A swinging latch holds the foot of the cover on an outdoor meter socket. This part is what the latch hooks into. It sits under the box's bottom pan, which is 1.52 mm galvanised steel and is painted after assembly. In mm, depths count from the box's back, heights from the pan's underside, widths from the centre line.

- Pan: underside flat to 101.5 deep, front lip at 104.5.
- Latch tongue: 1.9 thick, centred 108.9 deep. Latched, it spans 8.3 left to 7.7 right.
- Latch arm: comes to rest at height 0, between 7.7 and 17.5 right.
- Cover: its foot swings out past the part through a notch 33 wide, which reaches 1.3 above height 0.
- A conduit fitting under the pan reaches 95.7 deep.

The locked cover may be pulled with 250 N; assume the latch passes on all of it. It must last decades in rain. We need 100,000 a year.

The tongue has to be held from the front, so I use a flat tab with a closed slot. Its top lies against the pan's underside. That puts it at height 0, where the arm rests, without a bend.

It is stamped from the pan's own steel, 1.52 mm galvanised DX51D, so it can be welded on and painted with the box. The tab is 31 wide and 18 long, from 96.5 to 114.5 deep. Its rear edge clears the conduit fitting by 0.8, and 5 mm of it lies under the pan's flat.

The slot is 21 x 3.2. It leaves 0.65 on each face of the tongue and a land 5 mm wide at the right for the arm.

The web in front of the slot is 4 mm. Taken as a beam built in at both ends, it carries 250 x 21/8 = 656 N mm. Over 1.52 x 4²/6 = 4.05 mm³ that is about 160 MPa, high for this soft sheet, so the pull must be tested.

The part in build123d (millimetres):

```python
"""Hasp. Its underside is z = 0, so the pan's underside (height 0) is z = T. The box's back is y = 0, and depths run toward -Y."""

from build123d import *

T = 1.52
DEPTH = 106.3
HASP_W, HASP_END, HASP_R, HASP_SLOT = 31, 114.5, 4, (21, 3.2)
HASP_L = 18  # it ends clear of a conduit fitting 90 across
LATCH_T = 1.9
LATCH_PLAY = 0.3
HASP_SLOT_AT = (0, -DEPTH - T - (LATCH_T + LATCH_PLAY) / 2)

with BuildPart() as hasp:
    with BuildSketch():
        with Locations((0, HASP_L / 2 - HASP_END)):
            RectangleRounded(HASP_W, HASP_L, HASP_R)
        with Locations(HASP_SLOT_AT):
            SlotOverall(*HASP_SLOT, mode=Mode.SUBTRACT)
    extrude(amount=T)

result = hasp.part
```
